- Forty a year, for use outdoors in the wet.
- It keeps a slack 6 mm wire rope from jumping out of a sheave's groove.
- The sheave is 136 mm in diameter and 22 mm wide, and turns inside the cover.
- A 3 mm plate beside the sheave carries the cover on its curved edge: radius 69.5 mm about the sheave's axis, from 75° to 205°, where the rope leaves the sheave at 90°.
- The plate turns about the sheave's axis with the leaving rope. The rope rises to the sheave vertically, its centre 60 mm from the sheave's axis, and the cover must clear it until the leaving rope dips only 5° below level; the rising rope then meets the sheave at 185°.
- That plate's outer face lies 24.7 mm from the sheave's mid-plane. On the other side, room ends 25 mm from the mid-plane.
- Load: a slack rope that pushes outward by hand force.

A slack rope escapes only through a gap wider than itself. Seated on the plate's edge, the strip has an inner radius of 69.5 mm and runs 1.5 mm off the 68 mm rim, a quarter of the rope's diameter.

It is a plain stainless 304 strip, 2 mm thick and 38 mm wide, cut by laser and rolled to one radius over 130°. The developed length is about 160 mm. The constant radius means no fold and no tool of its own.

At a dip of 5° the strip's end at 205° lies 20° past the point where the rising rope meets the sheave. Its inner edge is then 69.5 × cos 20° = 65.3 mm to the side of the sheave's axis, and the rope's outer side is at 60 + 3 = 63 mm, so the strip clears the rope by 2.3 mm. A steeper dip turns the end further away from the rope.

The width runs from the plate's outer face across the sheave to 13.3 mm beyond the mid-plane. That covers the sheave's far side by 2.3 mm and still leaves more than 11 mm of room there. The strip is welded along the plate's edge.

CAD program (FreeCAD, mm):

```python
"""Guard shroud. A rolled strip on the plate's curved edge. It covers the sheave's groove from where the rope leaves it backward.

The origin is on the strip's outer face at its 75° end, level with the plate's outer face. The sheave's axis runs along Y at Z = 71.5, and its mid-plane is at Y = -24.7.
"""

import FreeCAD as App
import Part
from FreeCAD import Vector

FRONT = Vector(0, -1, 0)
SHEAVE_OD = 136
KEEPER_R = SHEAVE_OD / 2 + 1.5  # too close to a sheave's rim for a slack rope to get out
SHROUD_ARC, SHROUD_T, SHROUD_W = (75, 205), 2, 38  # the arc is in degrees on the plate, where the rope leaves at 90; it clears the rising rope down to a dip of 5 degrees

profile = Part.Face(Part.makePolygon([
    Vector(0, -SHROUD_W, 0),
    Vector(0, 0, 0),
    Vector(0, 0, SHROUD_T),
    Vector(0, -SHROUD_W, SHROUD_T),
    Vector(0, -SHROUD_W, 0),
]))

result = profile.revolve(Vector(0, 0, KEEPER_R + SHROUD_T), FRONT, SHROUD_ARC[1] - SHROUD_ARC[0])
Part.show(result)
```
